- Closes the underside of a robot's outer arm round its lifting shaft, and stops the shaft at the top of its stroke.
- Datum: shaft axis and the arm's underside; x points to a guide rod, depths run downward.
- Shaft 25 mm at x = 0; rod 20 mm at x = 85.
- Arm: M4 threads, 7.5 mm deep, at (0, ±46.5) and (138, ±28); 5 mm dowels project 6 mm at (55, ±42).
- Inside: a turning nut, 62 mm across, reaches 34 mm down. The rod's bush is 54 mm across and reaches 13 mm with its screws.
- Seals: wipers 25 × 33 × 4 and 20 × 28 × 4 mm; a felt ring 33 × 3 mm behind the first.
- A urethane ring, 44 mm outside, strikes from below round the shaft at depth 43 mm: some 45 J within 6 mm.
- IP54, outer face exposed to splashes; flange sealant in the joint to the arm. 600 a year.

45 J in 6 mm is a mean force of 7.5 kN, pushing the housing up against the arm. The joint face takes it, so four M4 screws suffice. The floor is 8 mm thick; bending at its edge is about 50 MPa at that mean force. Urethane pushes harder the more it is squeezed, so the peak is at least twice the mean: 15 kN, and 100 MPa in the floor.

The same bending passes into the wall where the floor meets it. If the outside stepped in to 36.5 mm radii there, 4 mm of wall would be left round the pocket. Half the floor's thickness takes four times its stress, about 400 MPa, and 6061-T6 yields at some 275 MPa. So the body keeps its 42 mm radii right down to the bottom; the wall is then 9.5 mm thick, at about 70 MPa.

The part is milled from block in two set-ups and painted. From above comes one long pocket with 32.5 mm end radii. It clears the turning nut by 1.5 mm at the side and 1 mm below. From below come both wiper seats; the shaft's is 7 mm deep for wiper and felt together.

The top 15 mm spreads into a flange for the screws, with 6 mm under each head. The front two recesses open outward, since only 1.5 mm of wall would remain there. Below, the body narrows to 42 mm radii. The dowel holes are 5.2 mm, a loose fit, so the dowels don't hold the housing back when it comes off. They place it within 0.1 mm where they stand. As it can also turn a little on them, that becomes 0.17 mm at the shaft, 55 mm away, which the wipers' rubber lips take up.

The model, in OpenSCAD:

```openscad
// Wrist housing, in the robot's own frame: the shaft's axis is at x = -850, the arm's underside at z = 425, and z points up.

$fn = 192;
eps = 0.01;

INNER_LINK = 400;
OUTER_LINK = 450;
ROD_OFFSET = 85;
ELBOW_X = -INNER_LINK;
QUILL_X = ELBOW_X - OUTER_LINK;
ROD_X = QUILL_X + ROD_OFFSET;
CLEARANCE = 4.5;  // M4, ISO 273 medium
LEAD_IN = 0.5;
DOWEL_LENGTH = 12;
DOWEL_LOOSE = 5.2;
DOWEL_ROOM = DOWEL_LENGTH / 2 + 0.3;  // the depth of the hole that a dowel slips into
WRIST = [[QUILL_X, 0, 52], [-722, -22, 24], [-722, 22, 24]];
WRIST_NOSE = [[QUILL_X, 0, 42], [ROD_X, 0, 42]];
WRIST_Z = 425;
WRIST_STEPS = [410, 382];
WRIST_FLOOR = 8;
WRIST_POCKET = 9.5;
WRIST_SEAT = 6;
WRIST_NOTCHES = [[QUILL_X, 46.5], [QUILL_X, -46.5]];
WRIST_TAPS = concat(WRIST_NOTCHES, [[-712, 28], [-712, -28]]);
WRIST_DOWELS = [[-795, 42], [-795, -42]];
QUILL_WIPER = [25, 33, 4];
ROD_WIPER = [20, 28, 4];
FELT = 3;

// The face inside a band drawn round circles [x, y, r], set in by inset.
module outline(circles, inset = 0) {
    hull()
        for (c = circles)
            translate([c[0], c[1]])
                circle(r = c[2] - inset);
}

module prism(circles, z0, z1, inset = 0) {
    translate([0, 0, z0])
        linear_extrude(height = z1 - z0)
            outline(circles, inset);
}

module holes(d, z0, z1, points) {
    for (p = points)
        translate([p[0], p[1], z0])
            cylinder(h = z1 - z0, d = d);
}

// A bore from face up to floor, with its lead-in.
module seat(d, face, floor_z, x) {
    holes(d, face - eps, floor_z, [[x, 0]]);
    translate([x, 0, face - eps])
        cylinder(h = LEAD_IN + eps, r1 = d / 2 + LEAD_IN + eps, r2 = d / 2);
}

// x, shaft, outside, depth
WIPER_SEATS = [
    [QUILL_X, QUILL_WIPER[0], QUILL_WIPER[1], QUILL_WIPER[2] + FELT],
    [ROD_X, ROD_WIPER[0], ROD_WIPER[1], ROD_WIPER[2]]
];

first = WRIST_STEPS[0];
bottom = WRIST_STEPS[1];

difference() {
    union() {
        prism(WRIST, first, WRIST_Z);
        prism(WRIST_NOSE, bottom, first + eps);  // at full width to the bottom, as the wall takes the floor's bending
    }
    prism(WRIST_NOSE, bottom + WRIST_FLOOR, WRIST_Z + eps, WRIST_POCKET);
    for (w = WIPER_SEATS) {
        holes(w[1] + 2, bottom - eps, WRIST_Z + eps, [[w[0], 0]]);
        seat(w[2], bottom, bottom + w[3], w[0]);
    }
    holes(CLEARANCE, first - eps, WRIST_Z + eps, WRIST_TAPS);
    holes(8, first - eps, WRIST_Z - WRIST_SEAT, WRIST_TAPS);
    for (p = WRIST_NOTCHES)
        translate([p[0] - 4, p[1] > 0 ? p[1] : p[1] - 10, first - eps])
            cube([8, 10, WRIST_Z - WRIST_SEAT - first + eps]);
    holes(DOWEL_LOOSE, WRIST_Z - DOWEL_ROOM, WRIST_Z + eps, WRIST_DOWELS);
}
```
